Turning a pipette's button screws a stainless spindle, with a 5.8 mm thread of 1.6 mm lead, through this nut, which must not turn itself, as one turn sets 10 µL. A spring lifts the nut with up to 7 N against two lands in a glass-filled nylon body, 4.1 to 5.5 mm either side of the axis; from that stop it travels up to 11.3 mm down at each press, in a 14 mm bore whose floor lies 23.4 mm below the stop, past a 4 mm wide guide slot that runs from 0.1 to 14.1 mm below the stop and from 7 to 9.1 mm off the axis. At the ends of the range the spindle's 6 mm hexagon meets the nut from below and the button's 6.8 mm foot from above, with up to 40 N mm of torque; 50,000 are required each year.

The nut combines a thread, a stop face and a guide: steel turns in it at each setting, and it slides on nylon at each press. Acetal does that with little friction, and a mould with an unscrewing core forms the thread.

- **Length:** 11.6 mm, twice the thread's diameter, gives about six to seven turns to keep the spindle straight. The bore leaves 23.4 − 11.3 = 12.1 mm, so 0.5 mm stays free at the bottom.
- **Plate:** the hub is about 10.5 mm across, too narrow to cover the lands. A 2 mm plate at the top, 13.7 mm across, reaches them.
- **Tongue:** 3.9 mm wide in the 4 mm slot and reaching 8.8 mm from the axis. Its play is 0.05/8.8, or 0.3° each way, which is 0.01 µL. At 40 N mm it carries about 5 N.
- **Stop face:** the tongue's top lies 0.4 mm below it, so the tongue never strikes the slot's end and the plate alone sets the height.

The model, in build123d:

```python
"""Travelling nut. Z = 0 is its foot; its top, at z = 11.6 mm, meets the body's stop."""

from build123d import *

BAY_R = 7
GUIDE_W = 4
SPINDLE_D = 5.8
NUT_L = 2 * SPINDLE_D
NUT_PLATE = 2
UP = (Align.CENTER, Align.CENTER, Align.MIN)


def outline(*points, plane=Plane.XZ):
    """A face through the points: (radius, z) for a revolve."""
    return plane * Face(Wire.make_polygon(points))


# A hub under a stop plate, whose tongue runs in the body's guide
with BuildPart() as nut:
    revolve(outline((SPINDLE_D / 2, 0), (5.2, 0), (5.3, NUT_L - NUT_PLATE), (BAY_R - 0.15, NUT_L - NUT_PLATE), (BAY_R - 0.15, NUT_L), (SPINDLE_D / 2, NUT_L)))
    with Locations((0, -7.3, NUT_L - NUT_PLATE)):
        Box(GUIDE_W - 0.1, 3, 1.6, align=UP)

result = nut.part
```
